Heater rods at 220 V leave a furnace lining through an earthed steel tray. This insulator sits on the inside of the sheet, keeps the rod central in its hole, and is clamped there by nuts on the rod.

- Rod: 5 mm, threaded M5 from 20 mm inside the sheet outward. An M5 nut 4.7 mm high bears on the insulator's inner end.
- Tray: 1 mm sheet with a 10.5 mm hole.
- Outside the sheet sits a second insulator, with a socket 10.5 mm wide and 6 mm deep facing the hole. The two must overlap, so that no straight gap leads from rod to sheet.
- Both insulators must seat on the sheet, not on each other.
- Surrounding fibre board leaves a space 17 mm across.
- About 200 °C, dry, with dust from the fibre.
- Twelve in each furnace, 480 a year.

It has to insulate at 200 °C and stay hard under a clamped nut, which rules out common plastics. Steatite does both. The part is round and stepped along one axis, so it can be pressed in a simple die and fired.

A 16 mm head, 10 mm high, bears on the sheet round the hole. It keeps the nut 10 mm from earthed metal, and head and nut together take 14.7 mm of the 20 mm of thread.

A spigot 10 mm across and 6 mm long goes through the hole and centres the rod. It stands 5 mm out of the sheet, inside the outer insulator's 6 mm socket, so the two never touch end to end.

The spigot also lengthens the way for a leakage current. Without it, 2.75 mm of air would separate rod and sheet. With it, the path runs across the spigot's end and back along its side, about 7 mm. The 5.5 mm bore slips over the thread, and 0.5 mm chamfers protect the outer edges at both ends.

The part in build123d (millimetres):

```python
"""Terminal bush."""

from build123d import *

STANDING, HANGING = (Align.CENTER, Align.CENTER, Align.MIN), (Align.CENTER, Align.CENTER, Align.MAX)
CLEAR = {3: 3.4, 4: 4.5, 5: 5.5, 6: 6.6, 8: 9}
BUSH_D = 10
BUSH_HEAD = 16
BUSH_HEAD_H = 10
BUSH_L = 6


def drill(spots, d, depth, plane=Plane.XY):
    """Round holes at spots of a plane, reaching depth to both sides of it."""
    with Locations(*[plane.location * Pos(*spot) for spot in spots]):
        Cylinder(d / 2, 2 * depth, mode=Mode.SUBTRACT)


with BuildPart() as bush:
    Cylinder(BUSH_HEAD / 2, BUSH_HEAD_H, align=STANDING)
    Cylinder(BUSH_D / 2, BUSH_L, align=HANGING)
    chamfer(bush.edges().group_by(Axis.Z)[0] + bush.edges().group_by(Axis.Z)[-1], 0.5)
    drill([(0, 0)], CLEAR[5], BUSH_HEAD_H)

result = bush.part
```
